A bought peroxide dosing unit of 300 W stands in a machine's base behind a cover with an opening of 305 × 342 mm, and needs a front plate that guards it and lets cooling air in. The plate is screwed to the unit by four M5 screws, 240 mm apart across and 200 mm apart in height, and must pass through the opening; it is wiped with disinfectant, and six are needed a year.

Air and access decide this plate. At 272 × 317 mm it passes through the opening with room to spare, so the unit's front comes off without removing the cover.

It is a flat 3 mm sheet of 304, laser-cut, which stays stiff between four screws and stands up to disinfectant. Eleven slots, 10 mm wide, let air in along the top: six are 76 mm long and five are 28 mm. Together they open about 60 cm². Their 23 mm pitch leaves 13 mm bars between them.

Above the short slots is a window of 88 × 36 mm. The 5.5 mm screw holes sit below the slots and near the bottom edge. The outer corners are rounded by 4 mm, so that they don't cut a cloth or a glove.

The model, in CadQuery:

```python
"""Unit front."""

import cadquery as cq

CLEAR = {3: 3.4, 4: 4.5, 5: 5.5, 6: 6.6, 8: 9}


def grid(across, along, x=0, y=0):
    return [(x + i * across / 2, y + j * along / 2) for i in (-1, 1) for j in (-1, 1)]


SKIN = 3
UNIT_FRONT = (272, 317)
UNIT_SCREWS = grid(240, 200, 0, -42)


def block(x0, y0, x1, y1, z0, z1, radius):
    return (
        cq.Workplane("XY", origin=((x0 + x1) / 2, (y0 + y1) / 2, z0))
        .box(x1 - x0, y1 - y0, z1 - z0, centered=(True, True, False))
        .edges("|Z")
        .fillet(radius)
    )


def window(x0, y0, x1, y1, radius):
    """An opening through a sheet that lies in the XY plane."""
    return block(x0, y0, x1, y1, -21, 21, radius)


w, h = UNIT_FRONT
front = block(-w / 2, -h / 2, w / 2, h / 2, -SKIN, 0, 4)
front = front.cut(window(-44, h / 2 - 48, 44, h / 2 - 12, 4))
for k in range(-5, 6):
    front = front.cut(
        window(23 * k - 5, h / 2 - 88, 23 * k + 5, h / 2 - (12 if abs(k) > 2 else 60), 2)
    )
screws = cq.Workplane("XY").pushPoints(UNIT_SCREWS).circle(CLEAR[5] / 2).extrude(-SKIN)
front = front.cut(screws)

result = front
```
